- Job: the middle shell of a bicycle lock's crossbar. It hides a steel tube and guides the shutter over the keyhole.
- Datum: middle of the crossbar, at its underside.
- Tube: 28 wide, 32 high, corners R6, underside at 5 mm; it runs through lengthwise.
- End pieces meet the shell along a seam on each side. The seam's point is at x = ±52, height 26.5. From there it leans inward, 38° from upright going up and 18.5° going down. Below height 2.4 it runs upright. Just above, a tab on each end piece reaches 3.5 mm into the shell; it is 8 mm wide and 1.5 mm thick, with its underside at height 2.4.
- Shutter: a 2 mm plate, 15 mm wide, under the tube. It slides 10 mm and must click at both ends. Two sprung noses stand 17.2 mm apart over their tips when free, at x = 5 when open. Its thumb grip, 8.4 mm wide, spans x = 5.9 to 16.1 when open and moves toward -x.
- Key: 6 × 4 mm, turns at x = 0.
- Tube drains: 4 mm, at x = ±33.
- Depth limit 45 mm. Outdoors, sun and rain, -20 to 50 °C.
- 50,000 a year.

The shell carries no lock load, but it must stand sun and guide a slider, so I mould it in ASA. Front and back mould halves form the outside. A core from each end forms the room for the tube, and a third core forms the slot and drains underneath.

It is 37 mm deep, with side walls from 2.2 mm in the middle to 1.6 mm at the ends, because the room widens outward to free the cores. Ribs 1.5 mm thick bear on the tube's sides and top. They have no clearance, so a wide tube goes in tight.

Below the tube lies a channel 17 mm wide and 2.3 mm high for the 2 mm shutter. Lands narrow it by 0.7 mm a side, and the noses drop off their steep ends to click at each end of the travel. The bottom slot, 20.2 × 8.8 mm, lets the grip travel 10 mm and the key turn. Both ends are cut to the pointed seams.

CAD program (CadQuery, mm):

```python
"""Cover."""

from math import radians, tan
import cadquery as cq

HEIGHT = 41
HOLLOW_R = 800
HALF_DEPTH, WALL, RIB_T, TAB_Z = 18.5, 2, 1.5, 2.4
WAIST_Z = 26.5
POINT_X = 52
SLANT, TOP_SLANT = 18.5, 38  # degrees from upright, below and above the waist
DRAFT = 0.6
BODY_W = 28
BODY_H = 32
BODY_Z = 5
DRAIN_D = 4
DRAIN_X = 33
PLAY = 0.2
SHUTTER_T = 2
SHUTTER_Z = 2.7
SHUTTER_TRAVEL = 10
GUIDE_Y = 8.5
CLICK = 0.7
GRIP_X = 11
GRIP_W = 8.4
GRIP_T = 1.2
GRIP_PITCH = 3
GRIP_RIBS = 4


def section(x, half, bottom, top, waist=WAIST_Z, full=0.7):
    """Outline of the shell across x, widest at the waist; crest and keel fall away to both sides for draft."""
    edges = []
    for side in (1, -1):
        for z, k in ((top, full), (bottom, 0.85)):
            y, rise = side * half, z - waist
            points = [(x, y, waist), (x, y - 0.2 * side, waist + k * rise), (x, k * y, z - 0.01 * rise), (x, 0, z)]
            edges.append(cq.Edge.makeBezier([cq.Vector(*p) for p in points]))
    return cq.Wire.assembleEdges(edges)


def crest(x):
    return HEIGHT + x * x / (2 * HOLLOW_R)


def slanted(x, z):
    """The point at height z of a seam that crosses the waist at x."""
    return x - abs(z - WAIST_Z) * tan(radians(SLANT if z < WAIST_Z else TOP_SLANT)), z


def cover_seam(x):
    """The seam between cover and end piece, from the waist down; it ends upright, under the end piece's tab."""
    foot = slanted(x, TAB_Z)
    return (x, WAIST_Z), foot, (foot[0], -25)


def cover_core():
    """The right half of the room in the cover, and all that lies beyond its pointed end."""
    end = POINT_X + 1
    room = cq.Workplane(obj=cq.Solid.makeLoft([
        section(0, HALF_DEPTH - WALL - PLAY, WALL + PLAY, HEIGHT - WALL - PLAY),
        section(end, HALF_DEPTH - WALL + 0.4, WALL - 0.4, crest(end) - WALL - PLAY),
    ]))

    # ribs that bear on the body
    y, z = BODY_W / 2 + 2, BODY_Z + BODY_H / 2
    ribs = (
        cq.Workplane("YZ")
        .pushPoints([(-y, z - 5), (y, z - 5), (-y, z + 5), (y, z + 5)])
        .rect(4, RIB_T)
        .extrude(28, taper=DRAFT)
        .pushPoints([(-5, BODY_Z + BODY_H + 2), (5, BODY_Z + BODY_H + 2)])
        .rect(RIB_T, 4)
        .extrude(28, taper=DRAFT)
        .pushPoints([(0, BODY_Z / 2)])
        .rect(2 * (GUIDE_Y + WALL), BODY_Z)
        .extrude(28, taper=DRAFT)
    )

    # the shutter's channel
    spread = 2 * end * tan(radians(DRAFT))
    channel = (
        cq.Workplane("YZ", origin=(0, 0, SHUTTER_Z + BODY_Z / 2))
        .rect(2 * GUIDE_Y, BODY_Z)
        .workplane(offset=end)
        .rect(2 * GUIDE_Y + spread, BODY_Z + spread)
        .loft()
    )

    # its noses click down a steep ramp at each end of these lands
    x, y = SHUTTER_TRAVEL / 2 - 1.1, GUIDE_Y - CLICK
    lands = (
        cq.Workplane("XY", origin=(0, 0, WALL))
        .polyline([(-x, y - 0.1), (x, y), (x + 1, y + 1), (-x, y + 1)])
        .close()
        .extrude(SHUTTER_Z + SHUTTER_T - WALL - PLAY)
        .mirror("XZ", union=True)
    )

    beyond = (
        cq.Workplane("XZ")
        .polyline([*cover_seam(POINT_X), (90, -25), (90, 70), slanted(POINT_X, 70)])
        .close()
        .extrude(3 * HALF_DEPTH, both=True)
    )
    return room.cut(ribs).union(channel).cut(lands).union(beyond)


def cover_slot():
    """Slot for the key and the shutter's grip, and two drains."""
    outline = (
        cq.Sketch()
        .push([(GRIP_X - SHUTTER_TRAVEL / 2, 0)])
        .rect(SHUTTER_TRAVEL + (GRIP_RIBS - 1) * GRIP_PITCH + GRIP_T, GRIP_W + 2 * PLAY)
        .reset()
        .vertices()
        .fillet(0.6)
        .reset()
        .push([(-DRAIN_X, 0), (DRAIN_X, 0)])
        .circle(DRAIN_D / 2)
        .reset()
    )
    return (
        cq.Workplane("XY", origin=(0, 0, SHUTTER_Z + 1))
        .placeSketch(outline)
        .extrude(-30, taper=-DRAFT)
    )


def cover_skin():
    return cq.Workplane(obj=cq.Solid.makeLoft(
        [section(x, HALF_DEPTH, 0, crest(x)) for x in (-POINT_X - 1, 0, POINT_X + 1)]
    ))


core = cover_core()
result = (
    cover_skin()
    .cut(core)
    .cut(core.rotate((0, 0, 0), (0, 0, 1), 180))
    .cut(cover_slot())
)
```
